After a motor change, a robot's joint must be set back to zero by eye. Two of these small marks face each other across each of three joints, one on either link. At the elbow the lines meet with the joint at +3°, the forearm square to the lower arm, so the controller must be set to 3° there, not to zero.

- Each sits on a flat pad, with two M3 threads 16 mm apart, along the joint's gap. The threads' line lies 7 mm from the edge of the link, and 6.5 mm on the swivel's two links.
- The plate may not reach over that edge. Across the gap's direction 14 mm of pad is free, but only about 13 on the swivel's upper link; along it, 32.
- The marks sit 89 to 179 mm from their joint's axis and should show an error of about 0.1°.
- They must stay readable through dust, wiping and repainting of the arm.
- 1800 a year.

A mark cut into bare stainless steel outlasts a painted one, and the plate can come off when the arm is repainted. I use 304 sheet, 1.5 mm thick. The laser engraves the line and cuts the outline in one setting, so the line sits true to the edge.

The plate is 13 × 25 mm. With its holes on the middle line it ends 6.5 mm from them, half a millimetre inside the link's edge, or flush with it on the swivel. The line runs right out to that edge, so two facing lines almost meet and the eye can compare them.

The line is 0.3 mm wide and deep. Half its width at the smallest radius, 89 mm, is 0.1°. The 3.4 mm holes give each M3 screw 0.2 mm of play on each side, enough to match a pair before tightening. One pattern serves all six places.

The model, in CadQuery:

```python
"""Zero plate."""

import cadquery as cq

CLEAR = {3: 3.4, 4: 4.5, 5: 5.5, 6: 6.6, 8: 9, 10: 11, 14: 15.5}
ZERO_PLATE = (13, 25)
ZERO_HOLES = 16
ZERO_SHEET = 1.5

TICK = (ZERO_PLATE[0] - 4, 0.3, 0.3)  # engraved: length, width, depth

plate = (
    cq.Workplane("XY")
    .box(*ZERO_PLATE, ZERO_SHEET, centered=(True, True, False))
    .edges("|Z")
    .fillet(1.5)
    .faces(">Z")
    .workplane(origin=(0, 0, ZERO_SHEET))
    .pushPoints([(0, ZERO_HOLES / 2), (0, -ZERO_HOLES / 2)])
    .hole(CLEAR[3])
)

tick = (
    cq.Workplane("XY")
    .box(*TICK, centered=(False, True, False))
    .translate((ZERO_PLATE[0] / 2 - TICK[0], 0, ZERO_SHEET - TICK[2]))
)

result = plate.cut(tick)
```
